Front flange of a servo motor, 20,000 a year. Depths run from the mounting face into the motor.

- Machine: 130 mm square; pilot 110 h7, 6 mm proud; four M8 on a 145 mm circle, at 45°.
- Ball bearing 62 × 16 mm, front at 5.5; 1,060 N radial, 98 N axial.
- A steel ring clamps the bearing from behind. Its front face lies at 19.5 when it touches the bearing. Three M5 screws pass through at 44 mm radius: 30°, 150°, 270°.
- A front cover, 102.5 mm across and 8 thick, ends flush with the pilot. Its 55 mm spigot is 3 long.
- Frame: face at 12, bore 122 mm, M6 threads at (−32.5, 58) and each quarter turn. Its outline is a cross of 75 mm arms, 130 across, round a 128 mm circle.
- The frame joint is IP67, with 1.5 mm O-ring cord. Windings start at 27.

The flange must locate machine, bearing and frame on one axis, so all those faces are turned on a single casting. At this volume A380 die casting gives the ribs and pockets cheaply; only the turned faces carry 0.5 mm of stock.

The bearing bore ends in a shoulder with a 55 mm opening, which also centres the cover. The hub stops at 19.2 mm, 0.3 short of the clamp ring, so that the ring presses on the bearing first. Behind the cover's recess a 3.5 mm web with six ribs ties the hub to the rim.

A 6 mm long spigot enters the frame with 0.04 mm of play. Its groove, 2 wide and 1.2 deep, squeezes the cord by 20%. The corners are only 5 mm thick, but 15 mm wide bosses back the M8 bolts over the full 12 mm. The M6 heads sink 6.5 mm deep, below the mounting face.

The part in build123d (millimetres):

```python
"""Flange."""

import math
from build123d import *

SIDE = 130
PILOT_X = -6
FRAME_X = 12
STOCK = 0.5  # machining stock on die castings
DRAFT, CORE_DRAFT = 1.5, 3  # degrees, outside and inside
ROOT = 0.8  # inside corners of the castings
SPIGOT_PLAY = 0.04
SEAT_PLAY = 0.01  # bearing bores, H7
LEAD_IN = 0.5
CLEARANCE = {2.5: 2.7, 3: 3.4, 4: 4.5, 5: 5.5, 6: 6.6}
FRONT_BEARING, FRONT_BEARING_X = (30, 62, 16), 5.5  # 6206
RETAINER_RECESS = 2
RETAINER_X = FRONT_BEARING_X + FRONT_BEARING[2] - RETAINER_RECESS
BLOCK = 75  # width of each of the four sides
SHELL_R = 64
TIE_SCREW = (-32.5, 58)  # one of four M6, set round like a pinwheel
STATOR_D = 122
GLAND_DEPTH = 1.2
GLAND_W = 2
GLAND_FROM = 1.5
SPIGOT_LENGTH = 6
CORNER_R, CORNER_T = 22, 5
PILOT_D = 110
BOLT_CIRCLE, BOLT_HOLE, BOLT_BOSS = 145, 9, 15
TIE_BORE, TIE_BORE_DEPTH = 11, 6.5
TIE_BOSS, TIE_BOSS_D, TIE_BOSS_T = (-33.5, 57.5), 13, 9  # backs the counterbore
RECESS_D, RECESS_X = 107.5, 2
FLANGE_WEB_X = 5.5
FLANGE_HUB_R, FLANGE_POCKET_R = 34.5, 58
FLANGE_HUB_X = RETAINER_X - 0.3  # the retainer presses the outer ring against the shoulder, and springs down onto the hub before it yields
SHOULDER_BORE = 55  # inside the bearing's shoulder; it centres the bearing cover
RIB = 3
RIM_CORES, RIM_CORE_DEPTH = [(31, 58.7, 7.5), (22, 60.7, 4), (-22, 60.7, 4)], 8.5  # x, y, diameter, in the back of each side
NECK_CORE_R, NECK_CORE = 64.3, (10, 3.6)  # between each bolt and the rim
HUB_CORE_R, HUB_CORE_D = 36.8, 5.6  # between the hub and each screw
COVER_SCREW_R, COVER_SCREW_ANGLE = 44, 30
UP = (Align.CENTER, Align.CENTER, Align.MIN)
DOWN = (Align.CENTER, Align.CENTER, Align.MAX)


def turned(point, angle):
    c, s = math.cos(math.radians(angle)), math.sin(math.radians(angle))
    return (point[0] * c - point[1] * s, point[0] * s + point[1] * c)


def around(point, count, start=0):
    return [turned(point, start + k * 360 / count) for k in range(count)]


def level(z):
    return Plane.XY.offset(z)


def half_section(*points):
    """The half section (radius, z) of a round piece; a third number rounds that corner."""
    with BuildSketch(Plane.XZ) as section:
        Polygon(*[p[:2] for p in points], align=None)
        for r, z, radius in [p for p in points if len(p) == 3]:
            fillet(section.vertices().sort_by_distance((r, z))[0], radius)
    return section.sketch


def drafted(outline, z, depth, angle=DRAFT, end_r=0):
    """The outline at z, drawn in by its draft over a signed depth; end_r rounds the far end."""
    solids = []
    for face in outline.faces():
        with BuildPart() as prism:
            extrude(Pos(0, 0, z) * face, amount=abs(depth), dir=(0, 0, depth))
            draft(prism.faces().filter_by(Plane.XY, reverse=True), Plane((0, 0, z), z_dir=(0, 0, depth)), angle)
            if end_r:
                fillet(prism.edges().group_by(Axis.Z)[-1 if depth > 0 else 0], end_r)
        solids += prism.solids()
    return solids


def hollow(outline, z, depth, angle=CORE_DRAFT, floor_r=1):
    """What a core leaves free in a casting."""
    return drafted(outline, z, depth, angle, floor_r)


def sharp_corners(sketch):
    """The vertices of a sketch under way at which two edges meet at an angle."""
    ends = [(e.position_at(t), e.tangent_at(t)) for e in sketch.edges() for t in (0, 1)]
    found = []
    for vertex in sketch.vertices():
        ways = [way for end, way in ends if (end - Vector(vertex)).length < 1e-4]
        if abs(ways[0].dot(ways[1])) < 0.999:
            found.append(vertex)
    return found


TIE_SCREWS = around(TIE_SCREW, 4)
BOLTS = around((BOLT_CIRCLE / 2, 0), 4, 45)
COVER_SCREWS = around((COVER_SCREW_R, 0), 3, COVER_SCREW_ANGLE)


def body_outline(bolt_bosses=False):
    """The outline of the frame and of the flange's back: corners are open for the M8 bolts, or hold the bosses for them."""
    with BuildSketch() as outline:
        Circle(SHELL_R)
        RectangleRounded(SIDE, BLOCK, 0.8)
        RectangleRounded(BLOCK, SIDE, 0.8)
        if bolt_bosses:
            with PolarLocations(BOLT_CIRCLE / 2 - BOLT_BOSS / 2, 4, 45):
                SlotCenterToCenter(BOLT_BOSS, BOLT_BOSS)
        fillet([v for v in outline.vertices() if abs(math.hypot(v.X, v.Y) - SHELL_R) < 0.01], 1)
    return outline.sketch


def spigot_section(bore):
    """A spigot from its shoulder (z = 0) to its end, with the groove of its O-ring."""
    r, floor = (bore - SPIGOT_PLAY) / 2, bore / 2 - GLAND_DEPTH
    return [(r, 0), (r, GLAND_FROM), (floor, GLAND_FROM), (floor, GLAND_FROM + GLAND_W), (r, GLAND_FROM + GLAND_W),
            (r, SPIGOT_LENGTH - LEAD_IN), (r - LEAD_IN, SPIGOT_LENGTH)]


def flange_hub(grow=0):
    with BuildSketch() as hub:
        Circle(FLANGE_HUB_R + grow)
        with PolarLocations(COVER_SCREW_R - 6, 3, COVER_SCREW_ANGLE):
            SlotCenterToCenter(12, 11 + 2 * grow)
        fillet([v for v in hub.vertices() if abs(math.hypot(v.X, v.Y) - FLANGE_HUB_R - grow) < 0.01], 2)
    return hub.sketch


def flange_casting():
    back, spigot_end, top = FRAME_X + STOCK, FRAME_X + SPIGOT_LENGTH, FLANGE_HUB_X + STOCK
    pilot, spigot, bore = PILOT_D / 2 + STOCK, STATOR_D / 2 + STOCK, FRONT_BEARING[1] / 2 - STOCK
    with BuildSketch() as pockets:
        Circle(FLANGE_POCKET_R)
        add(flange_hub(0.3), mode=Mode.SUBTRACT)
        with PolarLocations(FLANGE_POCKET_R / 2, 6, COVER_SCREW_ANGLE):
            Rectangle(FLANGE_POCKET_R + 2, RIB - 0.5, mode=Mode.SUBTRACT)
        fillet(sharp_corners(pockets), 2)
    with BuildSketch() as necks:
        with PolarLocations(NECK_CORE_R, 4, 45):
            SlotOverall(*NECK_CORE, rotation=90)
    with BuildPart() as casting:
        with BuildSketch(level(-STOCK)):
            RectangleRounded(SIDE, SIDE, CORNER_R)
        extrude(amount=CORNER_T + STOCK, taper=DRAFT)
        add(drafted(body_outline(bolt_bosses=True), -STOCK, back + STOCK))
        with Locations(*[(x, y, CORNER_T) for x, y in around(TIE_BOSS, 4)]):
            Cone(TIE_BOSS_D / 2, TIE_BOSS_D / 2 - 0.2, TIE_BOSS_T - CORNER_T, align=UP)
        revolve(half_section((0, PILOT_X - STOCK), (pilot, PILOT_X - STOCK), (pilot + 0.25, -STOCK, ROOT), (pilot + 2, -STOCK), (pilot + 2, 1), (0, 1)), Axis.Z)
        revolve(half_section((0, back - 1), (spigot + 1.5, back - 1), (spigot + 1.5, back), (spigot + 0.25, back, ROOT), (spigot, spigot_end), (0, spigot_end)), Axis.Z)
        add(drafted(flange_hub(), spigot_end, top - spigot_end, CORE_DRAFT))
        add(hollow(pockets.sketch, spigot_end, FLANGE_WEB_X - spigot_end), mode=Mode.SUBTRACT)
        # Front recess, and bearing bore with its shoulder
        recess, floor = RECESS_D / 2 - STOCK, RECESS_X - STOCK
        inside, shoulder = SHOULDER_BORE / 2 - STOCK, FRONT_BEARING_X + STOCK
        revolve(half_section((0, PILOT_X - STOCK), (recess, PILOT_X - STOCK), (recess - 0.4, floor, ROOT), (inside - 0.25, floor), (inside, shoulder),
                             (bore - 0.6, shoulder, ROOT), (bore, top), (0, top)), Axis.Z, mode=Mode.SUBTRACT)
        # Cored bolt holes and screw counterbores
        with Locations(*[(x, y, -STOCK) for x, y in BOLTS]):
            Cone(BOLT_HOLE / 2 - 0.3, BOLT_HOLE / 2 - 0.9, back + STOCK, align=UP, mode=Mode.SUBTRACT)
        with Locations(*[(x, y, -STOCK) for x, y in TIE_SCREWS]):
            Cone(TIE_BORE / 2 - 0.4, TIE_BORE / 2 - 0.8, TIE_BORE_DEPTH, align=UP, mode=Mode.SUBTRACT)
        with Locations(*[(x, y, TIE_BORE_DEPTH - STOCK) for x, y in TIE_SCREWS]):
            Cone(CLEARANCE[6] / 2 - 0.3, CLEARANCE[6] / 2 - 0.65, back + STOCK - TIE_BORE_DEPTH, align=UP, mode=Mode.SUBTRACT)
        for x, y, d in RIM_CORES:
            with Locations(*[(*p, spigot_end) for p in around((x, y), 4)]):
                Cone(d / 2 - 0.45, d / 2 + 0.3, spigot_end - back + RIM_CORE_DEPTH, align=DOWN, mode=Mode.SUBTRACT)
        add(hollow(necks.sketch, back + 1, -RIM_CORE_DEPTH - 2.5, floor_r=0.6), mode=Mode.SUBTRACT)
        with Locations(*[(x, y, floor) for x, y in COVER_SCREWS]):
            Cone(CLEARANCE[5] / 2 - 0.9, CLEARANCE[5] / 2 - 0.25, top - floor, align=UP, mode=Mode.SUBTRACT)
        with Locations(*[(x, y, top) for x, y in around((HUB_CORE_R, 0), 3, COVER_SCREW_ANGLE)]):
            Cone(HUB_CORE_D / 2 - 0.9, HUB_CORE_D / 2, top - FLANGE_WEB_X, align=DOWN, mode=Mode.SUBTRACT)
    return casting.part


far, pilot, recess, bore = SIDE, PILOT_D / 2, RECESS_D / 2, (FRONT_BEARING[1] + SEAT_PLAY) / 2
spigot, inside = [(r, FRAME_X + z) for r, z in spigot_section(STATOR_D)], SHOULDER_BORE / 2
with BuildPart() as flange:
    add(flange_casting())
    # Turned: mounting face, pilot, recess, shoulder, bearing bore, hub, spigot and seat
    revolve(half_section((far, 0), (pilot, 0), (pilot, PILOT_X + 0.3), (pilot - 0.3, PILOT_X), (recess, PILOT_X), (recess, RECESS_X),
                         (inside + LEAD_IN, RECESS_X), (inside, RECESS_X + LEAD_IN), (inside, FRONT_BEARING_X), (bore, FRONT_BEARING_X),
                         (bore, FLANGE_HUB_X - LEAD_IN), (bore + LEAD_IN, FLANGE_HUB_X),
                         (spigot[-1][0], FLANGE_HUB_X), *spigot[::-1], (far, FRAME_X)), Axis.Z, mode=Mode.INTERSECT)
    with Locations(Plane.XY.rotated((180, 0, 0))):
        with Locations(*[(x, -y) for x, y in BOLTS]):
            Hole(BOLT_HOLE / 2)
        with Locations(*[(x, -y) for x, y in TIE_SCREWS]):
            CounterBoreHole(CLEARANCE[6] / 2, TIE_BORE / 2, TIE_BORE_DEPTH)
    with Locations(*COVER_SCREWS):
        Hole(CLEARANCE[5] / 2)

result = flange.part
```
